Two bought inductive pickups watch the lower end of a levitated shaft, one for height and one for speed. Design their mount; 500 a year.

It fits against the flat underside of a steel magnet body, our datum. That face has a 31 mm bore in the middle, three M3 threads at 20 mm radius (60, 180 and 300°), and a 6 mm lead hole at 31 mm radius, 45°, which must stay open.

Up inside the bore, 2 mm above the datum, is the end of the shaft's nut. It is 29 mm across with two flats 19 mm apart, cut 8 mm up from the end. The shaft turns at 27,000 rpm and can move 0.2 mm up or down.

The height pickup is M8 × 1, on the axis, with a 2 mm range. The speed pickup is M5 × 0.5 and counts the flats. Both have 7 mm of thread under a hexagon head, 10 and 7 mm across flats. Surroundings: nitrogen, up to 80 °C, and chlorine from the process whenever the nitrogen purge stops.

Thickness does the adjusting. With 7 mm of thread through a 6 mm disc, both pickups stand 1 mm above the datum when screwed home, and so 1 mm from the nut. That is the middle of the height pickup's range, and 0.2 mm of shaft travel leaves 0.8 mm free.

The speed pickup sits 12 mm off the axis. Its 5 mm body then covers 9.5 to 14.5 mm radius, exactly the part of the nut that the flats remove. It sees metal at 1 mm, then at 9 mm, twice a turn. The two hexagon heads stay about 2 mm apart.

A 50 mm disc surrounds the M3 screw heads and ends 3 mm short of the lead hole.

It carries only the pickups, so aluminium is strong enough. It also leads no stray field from the magnet to them, as steel would. Bare, it would corrode in the chlorine once a little moisture is there, so it must be nickel plated all over, about 10 µm thick, with the threads to gauge after plating. Turning gives two flat faces, and the holes are drilled and tapped.

The part in build123d (millimetres):

```python
"""Pickup holder, the way up it is fitted. The datum, the magnet body's underside, is at z = 48."""

from math import cos, radians, sin, tan
from build123d import *

YOKE_FOOT_Z = 48
HOLDER_Z = 42
SPEED_R = 12
UP = (0, 0, 1)


def polar(r, angle, z=0):
    return r * cos(radians(angle)), r * sin(radians(angle)), z


def circle(r, count, z, start=0):
    return [polar(r, start + 360 * i / count, z) for i in range(count)]


def plain(places, along, d, depth, **more):
    return dict(holes=places, along=along, d=d, depth=depth, **more)


def tapped(places, along, size, length, depth=None, pitch=None, **more):
    pitch = pitch or {3: 0.5, 4: 0.7, 5: 0.8, 6: 1, 8: 1.25, 10: 1.5, 12: 1.75}[size]
    return plain(places, along, round(size - pitch, 1), depth or length + 3 * pitch,
                 tap=size, tap_depth=length, pitch=pitch, **more)


def section(points):
    """Half section about z. A point is (r, z), (r, z, chamfer) or (r, z, 0, radius)."""
    with BuildSketch() as sketch:
        Polygon(*[p[:2] for p in points], align=None)
        for r, z, *size in points:
            if any(size):
                corner = sketch.vertices().sort_by_distance((r, z))[0]
                (chamfer if size[0] else fillet)(corner, size[-1])
    return Plane.XZ * sketch.sketch


def drill(*patterns):
    """Cuts hole patterns into the part being built; threads stand at their major diameter."""
    for h in patterns:
        r, depth = h["d"] / 2, h["depth"]
        mouth, start = h.get("tap", h["d"]) / 2, h.get("counterbore", (0, 0))
        shape = [(0, 0), (start[0] / 2, 0), (start[0] / 2, start[1])] if start[0] else [(0, 0)]
        shape += [(mouth, start[1])]
        if h.get("tap_depth", depth) < depth:
            shape += [(mouth, h["tap_depth"]), (r, h["tap_depth"]), (r, depth)]
        else:
            shape += [(mouth, depth)]
        hole = revolve(section(shape + [(0, depth + r / tan(radians(59)))]), Axis.Z, mode=Mode.PRIVATE)
        with Locations(*[Plane(p, z_dir=h["along"]) for p in h["holes"]]):
            add(hole, mode=Mode.SUBTRACT)


def turned(profile, *patterns):
    with BuildPart() as piece:
        revolve(section(profile), Axis.Z)
        drill(*patterns)
    return piece.part


HOLDER_TAPS = tapped(circle(20, 3, YOKE_FOOT_Z, 60), UP, 3, 6)
HOLDER = [(0, HOLDER_Z), (25, HOLDER_Z, 0.5), (25, YOKE_FOOT_Z, 0.5), (0, YOKE_FOOT_Z)]
HOLDER_SCREWS = plain([(x, y, HOLDER_Z) for x, y, _ in HOLDER_TAPS["holes"]], UP, 3.4, YOKE_FOOT_Z - HOLDER_Z + 0.5)
AXIAL_TAP = tapped([(0, 0, HOLDER_Z)], UP, 8, 8, 9.5, pitch=1)
SPEED_TAP = tapped([(SPEED_R, 0, HOLDER_Z)], UP, 5, 7, pitch=0.5)

result = turned(HOLDER, HOLDER_SCREWS, AXIAL_TAP, SPEED_TAP)
```
